In a servo's gear room, a fixed steel pin of 2 mm diameter, ground to h5, stands upright in a plastic deck. We need the piece that anchors its foot. The deck offers a boss 5.5 mm across with a blind hole, 3.46 mm in diameter and 2 mm deep, whose mouth widens to 3.9 mm over the top 0.3 mm. A spur gear, a steel pinion set flush in a brass wheel, turns on the pin, and its lower face runs 0.6 mm above the boss, so this piece must also carry that face in grease and leave it about 0.1 mm of end play. At stall the pin's foot is pushed sideways with about 110 N, and the pin must never work loose or turn. Air runs from -10 to +65 °C, and 30,000 pieces are needed a year.

Pressed straight into plastic, the pin would bear on 2 x 2 mm: 110 N gives 28 MPa. A bush with a 3.5 mm shank bears on the 1.4 mm between its bevel and the hole's widened mouth; that still brings the pressure down to 22 MPa, and gives the pin a metal bore to grip.

It is turned from C360 brass, which cuts cleanly. The flange meets both the steel pinion and the brass wheel round it, but spur teeth give almost no thrust, so in grease it runs well enough against either. The shank is 2 mm long and 0.04 mm over the hole, and is knurled to hold in the plastic. A 4.5 mm flange, 0.5 mm thick, stops it at the right depth and serves as the thrust face. That leaves the 0.1 mm of end play.

The bore is 1.98 mm, a 0.02 mm press on the pin, and runs the full 2.5 mm. A chamfer of 0.3 mm at the flange leads the pin in, and the shank's leading edge is bevelled for the same reason.

The part in CadQuery (millimetres):

```python
"""Deck bush. Its shank is knurled, and drawn plain."""

import cadquery as cq

LEAD_IN = 0.3
LIGHT_PRESS = 0.02
BREAK = 0.15
CENTRE_PIN_D = 2
BUSH_D = 3.5
BUSH_L = 2
FLANGE_D = 4.5
FLANGE_T = 0.5
DECK_BUSH_BORE = CENTRE_PIN_D - LIGHT_PRESS


def bush_profile():
    """(radius, z) along a bush, from the end that goes in first."""
    return [(BUSH_D / 2 - BREAK, 0), (BUSH_D / 2, 2 * BREAK), (BUSH_D / 2, BUSH_L), (FLANGE_D / 2, BUSH_L), (FLANGE_D / 2, BUSH_L + FLANGE_T)]


bore, top = DECK_BUSH_BORE / 2, BUSH_L + FLANGE_T

result = (
    cq.Workplane("XZ")
    .polyline([(bore, 0), *bush_profile(), (bore + LEAD_IN, top), (bore, top - LEAD_IN)])
    .close()
    .revolve(360, (0, 0, 0), (0, 1, 0))
)
```
